- Closes a servo's gear train, mounts the servo and ends its travel.
- Datum: plan centre, z up from the seam; mm.
- Mounting plate: top face z 0.2, opening 41.2x21, four M4 screws on 49.5x10. Length limit 62.
- Case below: lip 39.0x18.8, 0.9 high; four 2 mm screws at (±18.1, ±8) reach z 5.7 and hold this part.
- Output bearing 6x10x3: x 10.2, underside z 8.95, 310 N. The shaft leaves upward, 6.0 across; an arm turns above z 13.9.
- Two axle bushes, 3.2x1.5: x -1.1 and -10.3, undersides z 8.7.
- Gears inside: 18.0 across at x 10.2, top z 6.7; 14.9 at x -1.1, z 7.2 to 8.6; 15.8 at x -10.3, z 1.9 to 2.9, with a 9.6 drum up to z 6.7 and a 5.1 pinion up to z 8.6.
- A 2 mm pin on the output gear, radius 6.7, top z 8.6, must stop 100 degrees either side of +x, at 193 N.
- Label, sunk 0.15 into the roof: 15.5x15.3, 0.2 thick, centred at x -4.65.
- Dry, dusty, -20 to 60 C; 100,000 a year.

One mould core forms the bearing seat and both bush seats, so the gear centres repeat from shot to shot. PA6-GF30 takes the stop's load and the screws' threads without inserts.

The bearing seat is 9.96 mm, a light press, inside a 12.4 mm housing. Around the output gear the room is opened to 9.3 mm radius, since a plain 1.1 mm wall would leave the teeth little air.

Two lugs hang from the roof and run into the side walls. Each is hollowed to the pin, which spreads 193 N to about 85 MPa. A buttress behind each slopes away, to clear the 14.9 mm wheel.

The ears are 2.5 mm thick and span 55 mm. Their 4.5 mm holes open to the tips, and a central rib 1.2 mm wide falls from 1.5 mm high at the wall. A 0.8 mm skirt closes round the lip with 0.05 mm play a side. Four 1.6 mm pilot holes take the thread-forming screws.

The model, in FreeCAD:

```python
"""Top cover."""

import math
import FreeCAD as App
import Part
from FreeCAD import Vector

CASE_L, CASE_W, CORNER_R = 40.7, 20.5, 1.0
DRAFT = 0.5
LEAN = math.tan(math.radians(DRAFT))
BOTTOM_H, MIDDLE_H = 3.7, 20.6
DECK = BOTTOM_H + MIDDLE_H  # level of the deck and of the upper seam
SEAM_BREAK, EDGE_R, SMALL_R, LEAD_IN = 0.15, 0.3, 0.2, 0.3
SCREW_X, SCREW_Y = 18.1, 8.0
SCREW_PITCH = 0.6
SCREW_CLEAR, SCREW_PILOT = 2.2, 1.6
POST_R = 2.0  # round each case screw
ROOM_R, FLOOR_R = 0.7, 0.25  # inside corners, upright and along the floors
OUTPUT_X, OUTPUT_CENTRES, TRAIN_CENTRES = 10.2, 11.3, 9.2  # working centre distances of the shifted pairs
MIDDLE_X = OUTPUT_X - OUTPUT_CENTRES
FAR_X = MIDDLE_X - TRAIN_CENTRES
BUSH_D = 3.2
BUSH_L = 1.5
FLOAT, END_PLAY = 0.05, 0.1  # between the pieces on an axle, and under its bush in the top cover
PINION_1_L = 2.8
PINION_3_L = 5.2
DECK_BUSH_Z = DECK + 0.5 - BUSH_L
GEAR_1_Z = DECK_BUSH_Z + BUSH_L + FLOAT
GEAR_3_Z = GEAR_1_Z + PINION_1_L + FLOAT
COVER_BUSH_Z = GEAR_3_Z + PINION_3_L + END_PLAY
OUTPUT_Z = DECK + 1.8
HUB_H = 1.6
OUTPUT_FACE = 3.3
SHOULDER_TOP = 7.0
OUTPUT_PLAY = 0.15  # along the axis
UPPER_BEARING_Z = OUTPUT_Z + SHOULDER_TOP + OUTPUT_PLAY
UPPER_BEARING = (6, 10, 3)
COVER_PRESS = 0.04
BEARING_RELIEF = (7.0, 0.2)  # keeps gear and cover off the bearings' inner rings
STOP_R = 6.7
STOP_D = 2
STOP_OVER = 0.01
TRAVEL, OVERTRAVEL = 95, 5  # each way from neutral to full command, and from there on to the stop
STOP_ANGLE = TRAVEL + OVERTRAVEL
COVER_H, STEP_H, PLATFORM_H = 9.1, 9.8, 11.2
PLATFORM_R, STEP_X, SLOPE_X, SLOPE_L = 9.5, -19.7, -15.6, 1.5
PLATFORM_BEVEL = 0.85
BOSSES = ((13.4, 12.3), (10.9, 13.5))  # diameter and height of the two steps round the output
SHAFT_HOLE = 6.3
EAR_SPAN, EAR_W, EAR_Z, EAR_T, EAR_R = 55, 19, 0.2, 2.5, 1.2
MOUNT_X, MOUNT_Y, MOUNT_D, MOUNT_SLOT = 49.5, 10, 4.5, 2.7  # standard servo mount, holes on 49.5 x 10
RIB_W, RIB_H, RIB_TIP_H = 1.2, 1.5, 0.15
COVE, COVE_W = 0.25, 18.4  # where an ear grows out of the wall
LABEL_X = -4.65
LABEL_L = 15.5
LABEL_W = 15.3
LABEL_R = 1.0
LABEL_RECESS, LABEL_GAP = 0.15, 0.15
COVER_WALL, COVER_ROOF, SKIRT = 1.1, 1.2, 0.8
GEAR_ROOM_R = 9.3
BEARING_HOUSING_D, BUSH_BOSS_D = 12.4, 5.2
BUSH_PROUD, FAR_BUSH_PROUD = 0.1, 0.3  # of their bosses; the third wheel runs under the far one
LUG_T, LUG_R, LUG_GAP, LUG_CRADLE = 1.8, 5.4, 0.4, 0.5  # the two stop lugs, hollowed to the pin: 85 MPa at stall
BUTTRESS_W, BUTTRESS_L = 1.2, 2.6  # at the roof, behind each lug and in line with the pin
LIP_H = 0.9
SCREW_PLACES = [(sx * SCREW_X, sy * SCREW_Y) for sx in (-1, 1) for sy in (-1, 1)]
ORIGIN, Y_AXIS, Z_AXIS = Vector(0, 0, 0), Vector(0, 1, 0), Vector(0, 0, 1)


def rounded_wire(corners, z):
    """A closed wire at level z round right-angled corners, each given as x, y and radius."""
    edges = []
    for i, (x, y, r) in enumerate(corners):
        x0, y0, _ = corners[i - 1]
        x1, y1, r1 = corners[(i + 1) % len(corners)]
        before, corner, after = Vector(x0, y0, z), Vector(x, y, z), Vector(x1, y1, z)
        start = corner + (before - corner).normalize() * r
        end = corner + (after - corner).normalize() * r
        centre = start + end - corner
        middle = centre + (corner - centre).normalize() * r
        edges.append(Part.Arc(start, middle, end).toShape())
        edges.append(Part.LineSegment(end, after + (corner - after).normalize() * r1).toShape())
    return Part.Wire(edges)


def rounded_rectangle(length, width, r, z):
    """A centred rectangle with round corners, at level z."""
    x, y = length / 2, width / 2
    return rounded_wire([(-x, -y, r), (x, -y, r), (x, y, r), (-x, y, r)], z)


def room_outline(length, width, z, inset):
    """The inside of a case piece, between the four screw posts."""
    x, y = length / 2 - inset, width / 2 - inset
    px, py = SCREW_X - POST_R - inset, SCREW_Y - POST_R - inset
    r, post_r = ROOM_R - inset, POST_R + inset
    return rounded_wire([
        (x, -py, r), (x, py, r), (px, py, post_r),
        (px, y, r), (-px, y, r), (-px, py, post_r),
        (-x, py, r), (-x, -py, r), (-px, -py, post_r),
        (-px, -y, r), (px, -y, r), (px, -py, post_r),
    ], z)


def room(length, width, z0, z1):
    """The hollow of a case piece, open at level z0 and rounded into its floor at z1."""
    hollow = Part.makeLoft([room_outline(length, width, z0, 0), room_outline(length, width, z1, abs(z1 - z0) * LEAN)], True, True)
    return hollow.makeFillet(FLOOR_R, [e for e in hollow.Edges if abs(e.CenterOfMass.z - z1) < 0.01])


def platform_block(x0, radius, z0, z1):
    """Square at x0, round about the output."""
    a, b = Vector(OUTPUT_X, -radius, z0), Vector(OUTPUT_X, radius, z0)
    arc = Part.Arc(a, Vector(OUTPUT_X + radius, 0, z0), b).toShape()
    sides = Part.makePolygon([b, Vector(x0, radius, z0), Vector(x0, -radius, z0), a])
    block = Part.Face(Part.Wire([arc] + sides.Edges)).extrude(Vector(0, 0, z1 - z0))
    corners = [e for e in block.Edges if e.CenterOfMass.x < x0 + 0.01 and abs(e.CenterOfMass.y) > radius - 0.01]
    return block.makeFillet(0.4, corners)


def prism(points, way):
    """A polygon extruded along a vector."""
    return Part.Face(Part.makePolygon(points + points[:1])).extrude(way)


ceiling, attic = COVER_H - COVER_WALL, PLATFORM_H - COVER_ROOF
seat_z, lug_z = UPPER_BEARING_Z - DECK, OUTPUT_Z + HUB_H + OUTPUT_FACE + LUG_GAP - DECK
bush_z, post_z, ear_top = COVER_BUSH_Z - DECK, LIP_H + 0.1, EAR_Z + EAR_T

inset = COVER_H * LEAN
cover = Part.makeLoft([
    rounded_rectangle(CASE_L, CASE_W, CORNER_R, 0),
    rounded_rectangle(CASE_L - 2 * inset, CASE_W - 2 * inset, CORNER_R - inset, COVER_H),
], True, True)
cover = cover.makeFillet(EDGE_R, [e for e in cover.Edges if e.CenterOfMass.z > COVER_H - 0.01])

# mounting ears, each with two open holes, a rib and a blend into the wall
ears = Part.Face(rounded_rectangle(EAR_SPAN, EAR_W, EAR_R, EAR_Z)).extrude(Vector(0, 0, EAR_T))
for y in (-MOUNT_Y / 2, MOUNT_Y / 2):
    hole = Part.makeCylinder(MOUNT_D / 2, EAR_T, Vector(MOUNT_X / 2, y, EAR_Z))
    slot = Part.makeBox(EAR_SPAN - MOUNT_X, MOUNT_SLOT, EAR_T, Vector(MOUNT_X / 2, y - MOUNT_SLOT / 2, EAR_Z))
    opening = hole.fuse(slot)
    ears = ears.cut(opening).cut(opening.rotated(ORIGIN, Z_AXIS, 180))
ears = ears.removeSplitter()
ears = ears.makeFillet(SMALL_R, [e for e in ears.Edges if e.CenterOfMass.z > ear_top - 0.01])
cover = cover.fuse(ears).removeSplitter()

root = CASE_L / 2 - ear_top * LEAN
start = Vector(root + COVE, -COVE_W / 2, ear_top)
end = Vector(root - COVE * LEAN, -COVE_W / 2, ear_top + COVE)
chord = end - start
sagitta = EDGE_R - math.sqrt(EDGE_R ** 2 - (chord.Length / 2) ** 2)
middle = (start + end) * 0.5 + Vector(-chord.z, 0, chord.x).normalize() * sagitta
sides = Part.makePolygon([end, Vector(0, -COVE_W / 2, ear_top + COVE), Vector(0, -COVE_W / 2, ear_top), start])
cove = Part.Face(Part.Wire([Part.Arc(start, middle, end).toShape()] + sides.Edges)).extrude(Vector(0, COVE_W, 0))
cover = cover.fuse(cove).fuse(cove.rotated(ORIGIN, Z_AXIS, 180)).removeSplitter()

rib = [(EAR_SPAN / 2 - EDGE_R, EAR_Z), (EAR_SPAN / 2 - EDGE_R, ear_top + RIB_TIP_H), (CASE_L / 2 - SMALL_R, ear_top + RIB_H)]
rib += [(-x, z) for x, z in reversed(rib)]
ribs = prism([Vector(x, -RIB_W / 2, z) for x, z in rib], Vector(0, RIB_W, 0))
ribs = ribs.makeFillet(SMALL_R, [e for e in ribs.Edges if abs(e.CenterOfMass.y) > RIB_W / 2 - 0.01 and e.CenterOfMass.z > ear_top])
cover = cover.fuse(ribs).removeSplitter()

# bevelled platform, which slopes down to a low step at the motor end
platform = platform_block(STEP_X, PLATFORM_R, COVER_H, PLATFORM_H)
bevel = Part.Face(Part.makePolygon([
    Vector(OUTPUT_X, -PLATFORM_R - PLATFORM_BEVEL, PLATFORM_H),
    Vector(OUTPUT_X, -PLATFORM_R, PLATFORM_H - PLATFORM_BEVEL),
    Vector(OUTPUT_X, -PLATFORM_R + PLATFORM_BEVEL, PLATFORM_H),
    Vector(OUTPUT_X, -PLATFORM_R, PLATFORM_H + PLATFORM_BEVEL),
    Vector(OUTPUT_X, -PLATFORM_R - PLATFORM_BEVEL, PLATFORM_H),
]))
side_bevel = bevel.extrude(Vector(-CASE_L, 0, 0))
round_bevel = bevel.revolve(Vector(OUTPUT_X, 0, 0), Z_AXIS, 180)
step = prism([
    Vector(-CASE_L, -CASE_W, STEP_H),
    Vector(SLOPE_X, -CASE_W, STEP_H),
    Vector(SLOPE_X + SLOPE_L, -CASE_W, PLATFORM_H),
    Vector(-CASE_L, -CASE_W, PLATFORM_H),
], Vector(0, 2 * CASE_W, 0))
for tool in (side_bevel, side_bevel.mirror(ORIGIN, Y_AXIS), round_bevel, step):
    platform = platform.cut(tool)
platform = platform.removeSplitter()
platform = platform.makeFillet(EDGE_R, [
    e for e in platform.Edges
    if min(v.Z for v in e.Vertexes) > STEP_H - 0.01 and abs(e.CenterOfMass.x - OUTPUT_X) > 0.01
])
label = Part.Face(rounded_rectangle(LABEL_L + 2 * LABEL_GAP, LABEL_W + 2 * LABEL_GAP, LABEL_R + LABEL_GAP, PLATFORM_H))
platform = platform.cut(label.extrude(Vector(0, 0, -LABEL_RECESS)).translated(Vector(LABEL_X, 0, 0)))

# stepped boss round the output
foot = PLATFORM_H
for diameter, height in BOSSES:
    boss = Part.makeCylinder(diameter / 2, height - foot, Vector(OUTPUT_X, 0, foot))
    platform = platform.fuse(boss).removeSplitter()
    for z, radius in ((height, EDGE_R), (foot, SEAM_BREAK)):
        platform = platform.makeFillet(radius, [
            e for e in platform.Edges
            if abs(e.Length - math.pi * diameter) < 0.01 and abs(e.CenterOfMass.z - z) < 0.01
        ])
    foot = height
cover = cover.fuse(platform).removeSplitter()

# gear room, with a rebate for the lip of the middle case
for tool in (
    room(CASE_L - 2 * COVER_WALL, CASE_W - 2 * COVER_WALL, 0, ceiling),
    Part.makeCone(GEAR_ROOM_R + ceiling * LEAN, GEAR_ROOM_R, ceiling, Vector(OUTPUT_X, 0, 0)),
    Part.Face(rounded_rectangle(CASE_L - 2 * SKIRT, CASE_W - 2 * SKIRT, CORNER_R - EDGE_R, 0)).extrude(Vector(0, 0, post_z)),
    platform_block(SLOPE_X + SLOPE_L + EDGE_R, PLATFORM_R - COVER_ROOF, ceiling, attic),
):
    cover = cover.cut(tool).removeSplitter()

# stop lugs, which run into the side walls: the pin on the output gear meets one past full command, before the potentiometer's end
lug = Part.makeBox(CASE_W / 2 - LUG_R, LUG_T + LUG_CRADLE, attic - lug_z, Vector(LUG_R, STOP_D / 2 - LUG_CRADLE, lug_z))
lug = lug.cut(Part.makeCylinder((STOP_D + STOP_OVER) / 2, attic - lug_z, Vector(STOP_R, 0, lug_z)))
lug = lug.rotated(ORIGIN, Z_AXIS, STOP_ANGLE).translated(Vector(OUTPUT_X, 0, 0))
lug = lug.common(Part.makeBox(CASE_L, 2 * GEAR_ROOM_R, PLATFORM_H, Vector(-CASE_L / 2, -GEAR_ROOM_R, 0)))
cover = cover.fuse(lug).fuse(lug.mirror(ORIGIN, Y_AXIS)).removeSplitter()

# a buttress behind each lug, sloped to clear the third wheel
for side in (-1, 1):
    back = side * (STOP_D / 2 + LUG_T)
    buttress = prism([
        Vector(STOP_R - BUTTRESS_W / 2, back, lug_z),
        Vector(STOP_R - BUTTRESS_W / 2, back + side * BUTTRESS_L, attic),
        Vector(STOP_R - BUTTRESS_W / 2, back, attic),
    ], Vector(BUTTRESS_W, 0, 0))
    buttress = buttress.rotated(ORIGIN, Z_AXIS, side * STOP_ANGLE).translated(Vector(OUTPUT_X, 0, 0))
    cover = cover.fuse(buttress).removeSplitter()

# seats of the upper bearing and of the two axle bushes
seat = Vector(OUTPUT_X, 0, seat_z)
cover = cover.fuse(Part.makeCylinder(BEARING_HOUSING_D / 2, attic - seat_z, seat)).removeSplitter()
for tool in (
    Part.makeCylinder((UPPER_BEARING[1] - COVER_PRESS) / 2, UPPER_BEARING[2], seat),
    Part.makeCone(UPPER_BEARING[1] / 2 + LEAD_IN, (UPPER_BEARING[1] - COVER_PRESS) / 2, LEAD_IN, seat),
    Part.makeCylinder(UPPER_BEARING[1] / 2 - 0.8, UPPER_BEARING[2] + BEARING_RELIEF[1], seat),
    Part.makeCylinder(SHAFT_HOLE / 2, COVER_H, seat),
):
    cover = cover.cut(tool)
for x, proud in ((MIDDLE_X, BUSH_PROUD), (FAR_X, FAR_BUSH_PROUD)):
    seat = Vector(x, 0, bush_z + proud)
    cover = cover.fuse(Part.makeCylinder(BUSH_BOSS_D / 2, attic - bush_z - proud, seat)).removeSplitter()
    cover = cover.cut(Part.makeCylinder(BUSH_D / 2, BUSH_L - proud, seat))
    cover = cover.cut(Part.makeCone(BUSH_D / 2 + LEAD_IN / 2, BUSH_D / 2, LEAD_IN, seat))

# pilot holes of the case screws
for x, y in SCREW_PLACES:
    cover = cover.cut(Part.makeCylinder(SCREW_PILOT / 2, ceiling - post_z, Vector(x, y, post_z)))
    cover = cover.cut(Part.makeCone(SCREW_CLEAR / 2, SCREW_PILOT / 2, SCREW_PITCH, Vector(x, y, post_z)))

result = cover.removeSplitter()
Part.show(result)
```
